- Closes the back of a humanoid's pelvis over its cables, and holds a rear-facing depth camera.
- Datum: rear face of the pelvis wall, the robot's middle line, and the height of the hip roll axes.
- Wall: M3 threads at ±50, 27 below, and on the middle line, 46 above.
- Hip roll drives: drums of 53 radius centred 120 to either side, standing 93 out from the wall.
- Camera: 76 wide, 22 high, 22 deep, corners R4. Centre 28 below, its face level with the drums' ends.
- Leg cables run from the middle out to both drums and are plugged in before this piece goes on from behind. More cable lies across the top, from 56 up.
- Clip posts: at ±50, 29 above, 8 across, standing 80 out from the wall. The cable clips on their ends reach 90 out and 44 above.
- Indoor use, knocks from people and furniture. 50 a year.

At 50 a year no mould pays, and the shape is a deep box with long posts inside, which powder printing makes in one go. PA12 takes knocks without cracking; it is painted dark.

The box is 124 wide, which leaves 5 mm to each drum, and 93 deep, so its back is flush with them. Walls are 2.5.

Because the cables are already in place, both sides are open from the wall backward between 15 below and 49 above the axes. The cover slides on over them.

Three 10 mm posts run forward to the wall. Each is bored from behind until 3 mm is left, so ordinary M3 × 10 screws do the job at the bottom of the hole, and the clamped plastic is short and stiff.

Round the camera the back is thickened to 9 mm, which gives the glue a deep seat. The opening is 76.6 × 22.6, with 0.3 of play on each side. Powder printing holds only about 0.3 either way, so with 0.1 on each side the opening could come out 0.1 smaller than the camera, and paint would narrow it further. With 0.3 the tightest print still leaves 0.3 in all, and the camera slides in without filing. Keep paint out of the opening, so that the glue holds on bare plastic.

The loosest print leaves 0.9 in all, in which the camera could lean by almost 6 degrees. So glue it in with the cover's back and the camera's face both down on a flat plate, which sets it straight and flush, and use a glue that fills gaps of 1, because the camera may lie against one side and leave all 0.9 on the other.

CAD program (CadQuery, mm):

```python
"""Pelvis cover. x runs to the robot's left and y to its back, both from its middle; z is the height over the floor.
The wall's rear face is at y = 77, the hip roll axes are at z = 972."""

import cadquery as cq

HIP_ROLL_Z = 972
CLEARANCE = 3.4
COUNTERBORE = 5.7 + 0.6
WALL = 2.5
BACK_SEAT_Y = 77
PELVIS_COVER = (62, 928, 1025, 170)  # half width, bottom, top, back: flush with the hip roll drives, over the legs' plugs
PELVIS_COVER_BOLTS = [(-50, 945), (50, 945), (0, 1018)]  # x, z
GRIP = 3
DEPTH_CAMERA, REAR_CAMERA_Z = (76, 22, 22), 944
CAMERA_PLAY = 0.3  # on each side of the camera: printing can take 0.3 off the opening's whole width; glue fills what is left


def pad(axis, x0, x1, y0, y1, z0, z1, r):
    """A block between two corners, its edges along the axis rounded."""
    return (
        cq.Workplane("XY", origin=(x0, y0, z0))
        .box(x1 - x0, y1 - y0, z1 - z0, centered=False)
        .edges("|" + axis)
        .fillet(r)
    )


def rods(d, a, b):
    """Cylinders on the bolts' axes, from y = a to y = b."""
    return cq.Workplane("XZ", origin=(0, a, 0)).pushPoints(PELVIS_COVER_BOLTS).circle(d / 2).extrude(a - b)


half, low, high, back = PELVIS_COVER
camera_x, camera_z = DEPTH_CAMERA[0] / 2, DEPTH_CAMERA[1] / 2

cover = pad("Y", -half, half, BACK_SEAT_Y, back, low, high, 6).faces(">Y").edges().fillet(4)
cover = cover.cut(pad("Y", WALL - half, half - WALL, BACK_SEAT_Y, back - WALL, low + WALL, high - WALL, 6 - WALL))

# open to the wall, so that it slides on over the cables
cover = cover.cut(pad("X", -half, half, BACK_SEAT_Y - 5, back - WALL, HIP_ROLL_Z - 15, high - 4, 2))

# the camera's seat
cover = cover.union(
    pad("Y", -camera_x - 2, camera_x + 2, back - 9, back - WALL, low + 1, REAR_CAMERA_Z + camera_z + 2, 4)
)

# bosses, from the face that the screws go into to the skin, with clearance holes and counterbores
cover = cover.union(rods(10, BACK_SEAT_Y, back - 1))
cover = cover.cut(rods(COUNTERBORE, BACK_SEAT_Y + GRIP, back + GRIP))
cover = cover.cut(rods(CLEARANCE, BACK_SEAT_Y, BACK_SEAT_Y + GRIP))

# the camera's opening
cover = cover.cut(
    pad(
        "Y",
        -camera_x - CAMERA_PLAY,
        camera_x + CAMERA_PLAY,
        back - 9,
        back,
        REAR_CAMERA_Z - camera_z - CAMERA_PLAY,
        REAR_CAMERA_Z + camera_z + CAMERA_PLAY,
        4 + CAMERA_PLAY,
    )
)

result = cover
```
